- Seals the removable lid of a robot's motor housing, which is kept full of clean air so that solvent vapour stays out.
- Datum: the housing's middle.
- Below lies a flat aluminium frame, a 340 mm square with 58 mm cut off each corner at 45°, and 22 mm wide all round. Its twelve M6 threads are blind, at (±155, ±100), (±100, ±155), (±155, 0) and (0, ±155).
- Above lies a flat 6 mm aluminium lid with the same outline and clearance holes. Its screws are set dry on toothed washers, which earth the lid to the frame but don't seal the holes.
- The air is normally at 25 mbar, and at 250 mbar when a relief valve opens.
- Oil mist and grease may reach it. The lid comes off for service.
- 180 a year, three to a robot.

A lid only 6 mm thick, held at twelve points, needs a soft gasket that seals under little pressure. NBR of 50 Shore A stands oil and grease. It is 2 mm thick and squeezed to 1.7, so 15 per cent is there to take up unevenness in frame and lid.

It is cut from sheet with a steel-rule die in one piece, since a joint in the ring would be a place to leak. It covers the frame's full 22 mm, which lets the fitter lay it on by its edges.

The 6.6 mm screw holes leave 3.7 mm of rubber toward the opening and 11.7 toward the outside on the straight sides. As the threads are blind, no air comes up them from below. But air that crosses the 3.7 mm to a screw can leave through the lid's clearance hole and under the screw's head, without crossing the wider strip. At the screws the narrow strip therefore seals alone; it lies where the lid presses hardest. At 250 mbar the air lifts the lid with 2.1 kN, or 175 N a screw.

CAD program (build123d, mm):

```python
"""Housing gasket."""

import math
from collections import namedtuple
from build123d import *

POINT = 0.3  # height of a 118 degree drill point, in diameters
LEAD = 1  # lead-in chamfer
BORE_STOCK = 0.8  # a hole is drilled so much smaller for the boring head
PITCH = {4: 0.7, 5: 0.8, 6: 1, 8: 1.25, 10: 1.5, 12: 1.75, 16: 2, 20: 2.5}
CLEAR = {4: 4.5, 5: 5.5, 6: 6.6, 8: 9, 10: 11, 12: 13.5, 16: 17.5, 20: 22}
HEAD = {4: 7, 5: 8.5, 6: 10, 8: 13, 10: 16, 12: 18, 16: 24, 20: 30}
TUBE_BORE = 90
TUBE_FLANGE = (140, 12)
TUBE_CIRCLE = 122
ZERO_MARK = (22, 20, 2)
TRIPS = (-91, 21)
SLOW_BAND = 18
FLAG_R, FLAG_THICK, FLAG_SCREWS = (38, 90), 3, (49, 30)  # its screws' radius, and their angle from its middle
TIP_PAD = (36, 46, 4)
SIDE_PAD = (104, 250, 12, 84, 48, 6)  # x, forward, up, long, high, thick
WELL_D = 200
WELL_BORE = 172
WELL_CIRCLE = 186
SENSOR_ANGLE = -24
JACKET, FLOOR, FRAME, LID, NECK = 4, 8, 16, 6, 20  # the frames' threads are blind, so that no air passes the gaskets
GASKET = 2
BEND_R, LAND, FRAME_WIDE = 5, 4, 22
Case = namedtuple("Case", "corners long spots window", defaults=[None])
OCTAGON = Case([(166, -110), (166, 110), (110, 166), (-110, 166), (-166, 110), (-166, -110), (-110, -166), (110, -166)], 280,
               [(u * a, v * b) for u, v in ((155, 100), (100, 155)) for a in (1, -1) for b in (1, -1)] + [(155, 0), (-155, 0), (0, 155), (0, -155)])
WRIST_BOX = Case([(98, -152), (98, 52), (52, 98), (-52, 98), (-90, 60), (-90, -152)], 130,  # its back stands 25 from the plumb forearm
                 [(u, v) for u in (87, -80) for v in (-141, -55, 30)] + [(30, 87), (-30, 87), (0, -141)],
                 [(80, -134), (80, 61), (61, 80), (-61, 80), (-73, 68), (-73, -134)])
BASE_BOX = Case([(140, -95), (140, 95), (-140, 95), (-140, -95)], 325,
                [(u * a, v * b) for u, v in ((129, 84), (43, 84)) for a in (1, -1) for b in (1, -1)] + [(129, 0), (-129, 0)])
NECK_D, NECK_BORE, NECK_CIRCLE = 296, 240, 268
BOX_OPENING = (180, 110)
BOX_SPOTS = [(u, v) for u in (-104, 0, 104) for v in (-66, 66)]
FITTING = 20  # M20 x 1.5
Gland = namedtuple("Gland", "thread long flats high bore nut")  # split, and in holes that the harness's plugs pass
GLAND, POWER_GLAND = Gland(25, 10, 30, 28, 11, 5), Gland(50, 12, 55, 34, 14, 6)
Socket = namedtuple("Socket", "at shell flange holes")  # three sizes, so that no plug fits another's socket
BOX_SOCKETS = {"Box socket": Socket((80, 36), 63, 70, 56), "Signal socket": Socket((8, 44), 44, 52, 42), "Intrinsic socket": Socket((-70, 48), 28, 38, 30)}
BOX_AIR = [(u, -54) for u in (96, -96, 0)]  # purge inlet, purge outlet, relief valve
EARTH_BAR_AT = (0, -16)
EARTH_PITCH = 26
ENTRY_WINDOW = (110, 78)
ENTRY_SPOTS = [(u, v) for u in (-66, 66) for v in (-41, 41)]
EYE_HOLE, EYE_RIM, EYE_STEM, EYE_PITCH, EYE_THICK = 80, 8, 122, 40, 6
STOP_BOLT, STOP_SLEEVE, STOP_PAD = 12, (48, 25), (52, 42, 12)


def at(x, forward, up):
    return Vector(x, -forward, up)


def level(up, x=0, forward=0, way=1):
    return Plane(at(x, forward, up), x_dir=(1, 0, 0), z_dir=(0, 0, way))


def polar(r, angle, centre=(0, 0)):
    return centre[0] + r * math.cos(math.radians(angle)), centre[1] + r * math.sin(math.radians(angle))


def spots(plane, points):
    return [plane.location * Pos(u, v) for u, v in points]


def corners(points, radius=0):
    """The circles that round a polygon; a point's third number is its own radius."""
    circles = []
    for before, here, after in zip(points[-1:] + points[:-1], points, points[1:] + points[:1]):
        corner = Vector(here[:2])
        a, b = (corner - Vector(before[:2])).normalized(), (Vector(after[:2]) - corner).normalized()
        r = math.copysign(here[2] if len(here) > 2 else radius, a.cross(b).Z)
        centre = corner + Vector(-a.Y - b.Y, a.X + b.X) * (r / (1 + a.dot(b)))
        circles.append((centre.X, centre.Y, r))
    return circles


def oblong(u0, u1, v0, v1, radius):
    return corners([(u0, v0), (u1, v0), (u1, v1), (u0, v1)], radius)


def centred(long, wide, radius):
    return oblong(-long / 2, long / 2, -wide / 2, wide / 2, radius)


def belt(circles, inset=0):
    """The outline that runs anticlockwise round circles (u, v, r); a negative r is a hollow."""
    circles = [(u, v, r - inset) for u, v, r in circles]
    if len(circles) == 1:
        return Wire.make_circle(circles[0][2], Plane(circles[0][:2]))
    pairs = list(zip(circles, circles[1:] + circles[:1]))
    ways = [math.atan2(b[1] - a[1], b[0] - a[0]) - math.asin((b[2] - a[2]) / math.dist(a[:2], b[:2])) for a, b in pairs]

    def touch(circle, way):
        return Vector(circle[0] + circle[2] * math.sin(way), circle[1] - circle[2] * math.cos(way))

    edges = []
    for (a, b), way_in, way in zip(pairs, ways[-1:] + ways[:-1], ways):
        if a[2]:
            sweep = (way - way_in) % math.tau - math.tau * (a[2] < 0)
            edges.append(Edge.make_three_point_arc(touch(a, way_in), touch(a, way_in + sweep / 2), touch(a, way)))
        edges.append(Edge.make_line(touch(a, way), touch(b, way)))
    return Wire(edges)


def prism(circles, plane, start, end, mode=Mode.ADD, inset=0):
    """An outline drawn out between two levels along a plane's normal."""
    extrude(plane.offset(start) * Face(belt(circles, inset)), end - start, dir=plane.z_dir, mode=mode)


Holes = namedtuple("Holes", "places kind d depth pitch", defaults=[None])


def pitch_of(holes):
    return holes.pitch or PITCH[holes.d]


def drill(*sets):
    """Cuts sets of holes."""
    tools = []
    for holes in sets:
        r, depth = holes.d / 2, holes.depth
        profile = [(0, LEAD), (r, LEAD), (r, -depth), (0, -depth - POINT * holes.d * (holes.kind != "spot"))]
        if holes.kind == "tap":
            core, foot = r - pitch_of(holes) / 2, depth + 3 * pitch_of(holes)
            profile[3:] = [(core, -depth), (core, -foot), (0, -foot - 2 * POINT * core)]
        if holes.kind == "bore":
            profile[3:] = [(r - BORE_STOCK / 2, -depth), (0, -depth - POINT * (holes.d - BORE_STOCK))]
        if holes.kind in ("ream", "bore"):
            profile[1:2] = [(r + LEAD, LEAD), (r + LEAD, 0), (r, -LEAD)]
        tool = Solid.revolve(Face(Wire.make_polygon([(u, 0, v) for u, v in profile])), 360, Axis.Z)
        tools += [place * tool for place in holes.places]
    add(tools, mode=Mode.SUBTRACT)


Flat = namedtuple("Flat", "outline thick window holes tapped", defaults=[None, (), None])


def grown(circles, by):
    return [(u, v, r + by) for u, v, r in circles]


FLAG_ANGLES = (SENSOR_ANGLE + SLOW_BAND - TRIPS[1], SENSOR_ANGLE - TRIPS[0])
FLAG_SPOTS = [polar(FLAG_SCREWS[0], sum(FLAG_ANGLES) / 2 + way * FLAG_SCREWS[1]) for way in (1, -1)]


def plate_outline(case):
    return grown(corners(case.corners, BEND_R + JACKET), LAND)


def lid_window(case):
    return corners(case.window, 6) if case.window else grown(corners(case.corners, FRAME_WIDE - LAND + 6), LAND - FRAME_WIDE)


def holes_at(points, d):
    return [(u, v, d) for u, v in points]


def circle_of(circle, count, start):
    return [polar(circle / 2, start + 360 * k / count) for k in range(count)]


def square(pitch):
    return [(a * pitch / 2, b * pitch / 2) for a in (1, -1) for b in (1, -1)]


def frame_of(case):
    return Flat(plate_outline(case), FRAME, lid_window(case), tapped=Holes(spots(level(FRAME), case.spots), "tap", 6, 10))


def gasket_of(case):
    return Flat(plate_outline(case), GASKET, lid_window(case), holes_at(case.spots, CLEAR[6]))


def lid_of(case):
    return Flat(plate_outline(case), LID, None, holes_at(case.spots, CLEAR[6]))


NECK_SPOTS, WELL_SPOTS = circle_of(NECK_CIRCLE, 8, 22.5), circle_of(WELL_CIRCLE, 4, 45)
SOCKET_SPOTS = [(socket_.at[0] + u, socket_.at[1] + v) for socket_ in BOX_SOCKETS.values() for u, v in square(socket_.holes)]
EARTH_SPOTS = [(EARTH_BAR_AT[0] + way * 2 * EARTH_PITCH, EARTH_BAR_AT[1]) for way in (1, -1)]
FITTING_HOLE, GLAND_HOLE, POWER_GLAND_HOLE = (thread + 0.5 for thread in (FITTING, GLAND.thread, POWER_GLAND.thread))


def sector(radii, angles, r):
    """A stretch of a ring, with rounded corners."""
    inner, outer = ([(*polar(middle, angle + way * math.degrees(math.asin(r / middle))), r) for angle, way in zip(angles, (1, -1))] for middle in (radii[0] + r + 0.3, radii[1] - r + 0.3))
    return [inner[0], outer[0], (0, 0, radii[1]), outer[1], inner[1], (0, 0, -radii[0])]


FLATS = {
    "Neck": Flat([(0, 0, NECK_D / 2)], NECK, [(0, 0, NECK_BORE / 2)], tapped=Holes(spots(level(NECK), NECK_SPOTS), "drill", CLEAR[8], NECK + 1)),
    "Neck gasket": Flat([(0, 0, NECK_D / 2)], GASKET, [(0, 0, NECK_BORE / 2)], holes_at(NECK_SPOTS, CLEAR[8])),
    "Housing floor": Flat(plate_outline(OCTAGON), FLOOR, [(0, 0, NECK_BORE / 2)], holes_at(NECK_SPOTS, CLEAR[8])),
    "Housing frame": frame_of(OCTAGON), "Housing gasket": gasket_of(OCTAGON), "Housing lid": lid_of(OCTAGON),
    "Well gasket": Flat([(0, 0, WELL_D / 2 - 1)], GASKET, [(0, 0, WELL_BORE / 2)], holes_at(WELL_SPOTS, CLEAR[6])),
    "Wrist box floor": Flat(plate_outline(WRIST_BOX), FLOOR, [(0, 0, WELL_BORE / 2 - 4)], holes_at(WELL_SPOTS, CLEAR[6])),
    "Wrist box frame": frame_of(WRIST_BOX), "Wrist box gasket": gasket_of(WRIST_BOX), "Wrist box lid": lid_of(WRIST_BOX),
    "Duct gasket": Flat(plate_outline(BASE_BOX), GASKET, centred(*BOX_OPENING, 15), holes_at(BOX_SPOTS, CLEAR[8])),
    "Tube gasket": Flat([(0, 0, TUBE_FLANGE[0] / 2 - 1)], GASKET, [(0, 0, TUBE_BORE / 2)], holes_at(circle_of(TUBE_CIRCLE, 4, 45), CLEAR[6])),
    "Base box floor": Flat(plate_outline(BASE_BOX), FLOOR, centred(*ENTRY_WINDOW, 15), holes_at(BOX_SPOTS, CLEAR[8]), Holes(spots(level(FLOOR), ENTRY_SPOTS), "tap", 6, FLOOR + 3)),
    "Base box frame": frame_of(BASE_BOX), "Base box gasket": gasket_of(BASE_BOX),
    "Connector plate": Flat(plate_outline(BASE_BOX), LID, None,
                            holes_at(BASE_BOX.spots, CLEAR[6]) + [(*socket_.at, socket_.shell + 0.6) for socket_ in BOX_SOCKETS.values()]
                            + holes_at(SOCKET_SPOTS, CLEAR[4]) + holes_at(BOX_AIR, FITTING_HOLE), Holes(spots(level(LID), EARTH_SPOTS), "tap", 8, LID + 3)),
    "Tip flag": Flat(sector(FLAG_R, FLAG_ANGLES, 2), FLAG_THICK, None, holes_at(FLAG_SPOTS, CLEAR[4])),
    "Zero mark": Flat(centred(ZERO_MARK[1], ZERO_MARK[0], 1), ZERO_MARK[2]),
    "Tip pad": Flat(centred(*TIP_PAD[:2], 4), TIP_PAD[2]),
    "Cable eye": Flat([(0, 0, EYE_HOLE / 2 + EYE_RIM), (-EYE_PITCH / 2, -EYE_STEM, 14), (EYE_PITCH / 2, -EYE_STEM, 14)], EYE_THICK, [(0, 0, EYE_HOLE / 2)],
                      holes_at([(way * EYE_PITCH / 2, -EYE_STEM) for way in (1, -1)], CLEAR[8])),
    "Side pad": Flat(centred(*SIDE_PAD[3:5], 6), SIDE_PAD[5]),
    "Stop pad": Flat(centred(*STOP_PAD[:2], 4), STOP_PAD[2]),
    "Stop sleeve": Flat([(0, 0, STOP_SLEEVE[0] / 2)], STOP_SLEEVE[1], [(0, 0, HEAD[STOP_BOLT] / 2 - 0.2)]),  # stretched over the bolt's head
}
flat = FLATS["Housing gasket"]

with BuildPart() as piece:
    prism(flat.outline, Plane.XY, 0, flat.thick)
    if flat.window:
        prism(flat.window, Plane.XY, 0, flat.thick, Mode.SUBTRACT)
    if flat.holes:
        drill(*(Holes(spots(level(flat.thick), [(u, v)]), "spot", d, flat.thick + 1) for u, v, d in flat.holes))
    if flat.tapped:
        drill(flat.tapped)

result = piece.part
```
